Background: a quadcopter's inner frame has two plates, 22 mm apart. This is the lower one. Positions count from the centre between the motors, x forward; screws are M3.

- Arm sockets: (±60.1, ±49.1) and (±52.0, ±40.2).
- Spacers: (±28, ±53), (108, ±27), (-101, ±33).
- Leg spigots: (±12.5, ±52). Battery bay: (-27, ±31), (30, ±31).
- Speed controller: 30.5 square at the centre. Power board: 48 x 36 at x = 69. Radio: 60 x 45 at x = -75.
- Camera, at x = 100.5: four dampers with 5 mm necks on a 25 square, and a 12 mm grommet in the middle, all made for 2 mm sheet.
- Two battery leads, 4 mm thick, rise near (61, ±7).
- Hull posts, 9.2 across, stand at (±82, ±50).
- Each rotor lifts up to 13 N, 148 mm outside its outer socket screw. A drifting landing puts 60 N sideways on a leg.
- 150 a year.

Dampers and grommet fix the thickness at 2 mm. The two plates take an arm's moment as a pair: 13 N x 148 mm over their 24 mm spacing is 80 N in the plane of each, little for a sheet this wide. Phenolic laminate also insulates the boards above it. It is drilled and routed from sheet, with no tooling to pay for.

The outline is 116 mm wide in the middle, where sockets and legs are screwed on. Toward nose and tail it narrows to 82 mm, which leaves about 5 mm to the hull posts.

A window of 22 x 32 mm lets the battery leads up. Two more lie under the speed controller and the radio. Beside the leg spigots the sheet stays whole, because the landing load enters there. Window corners have a 4 mm radius for the cutter.

The part in CadQuery (millimetres):

```python
"""Lower plate."""

import math
import cadquery as cq

DIAGONAL, ARM_ANGLE = 450, 48
MOTOR_XY = DIAGONAL / 2 / math.sqrt(2)
CORNERS = [(1, -1), (-1, 1), (1, 1), (-1, -1)]  # the first two rotors turn anticlockwise
COLLAR_AT = 81.5
COLLAR_LIP = 3
FERRULE_L = 11
SOCKET_AT = COLLAR_AT + COLLAR_LIP + FERRULE_L
SOCKET_TAPS = (52.5, 64.5)
LEG_SCREWS = [(x * 12.5, y * 52) for x, y in CORNERS]
PLATE_T = 2
PLATE_EDGE = [(119, 22), (108, 36), (72, 41), (66, 58), (-66, 58), (-72, 41), (-108, 38)]
SPACERS = [*[(x * 28, y * 53) for x, y in CORNERS], (108, 27), (108, -27), (-101, 33), (-101, -33)]
LOWER_WINDOWS = [(62, 0, 22, 32), (0, 0, 20, 20), (-77, 0, 44, 28)]  # x, y, length, width
CLEAR_M3 = 3.4
DAMPER_NECK = 5
STACK = 30.5  # the standard hole square of speed controllers and autopilots
POWER_X = 69
POWER_HOLES = (48, 36)
RADIO_X = -75
RADIO_HOLES = (60, 45)
BAY_SCREW_X, BAY_SCREW_Y = (-27, 30), 31
BAY_SCREWS = [(x, y) for x in BAY_SCREW_X for y in (-BAY_SCREW_Y, BAY_SCREW_Y)]
GIMBAL_X = 100.5
GIMBAL_DAMPERS = 25
GROMMET = (12, 8, 16, 2)


def polar(radius, angle):
    return radius * math.cos(math.radians(angle)), radius * math.sin(math.radians(angle))


def grid(length, width, x=0):
    """The four corners of a hole pattern."""
    return [(x + a * length / 2, b * width / 2) for a, b in CORNERS]


SOCKET_REACH = [polar(SOCKET_AT + s, ARM_ANGLE) for s in SOCKET_TAPS]  # inward from the motor
SOCKET_SCREWS = [(x * (MOTOR_XY - dx), y * (MOTOR_XY - dy)) for x, y in CORNERS for dx, dy in SOCKET_REACH]
LOWER_HOLES = {CLEAR_M3: [*SOCKET_SCREWS, *SPACERS, *LEG_SCREWS, *BAY_SCREWS, *grid(STACK, STACK), *grid(*POWER_HOLES, POWER_X), *grid(*RADIO_HOLES, RADIO_X)],
               DAMPER_NECK: grid(GIMBAL_DAMPERS, GIMBAL_DAMPERS, GIMBAL_X), GROMMET[0]: [(GIMBAL_X, 0)]}
edge = PLATE_EDGE + [(x, -y) for x, y in PLATE_EDGE[::-1]]
radius = 5

plate = cq.Workplane("XY").polyline(edge).close().extrude(PLATE_T).edges("|Z").fillet(radius)

for x, y, length, width in LOWER_WINDOWS:
    window = cq.Workplane("XY").center(x, y).rect(length, width).extrude(PLATE_T).edges("|Z").fillet(4)
    plate = plate.cut(window)

for d, places in LOWER_HOLES.items():
    plate = plate.faces(">Z").workplane(origin=(0, 0, PLATE_T)).pushPoints(places).hole(d)

result = plate
```
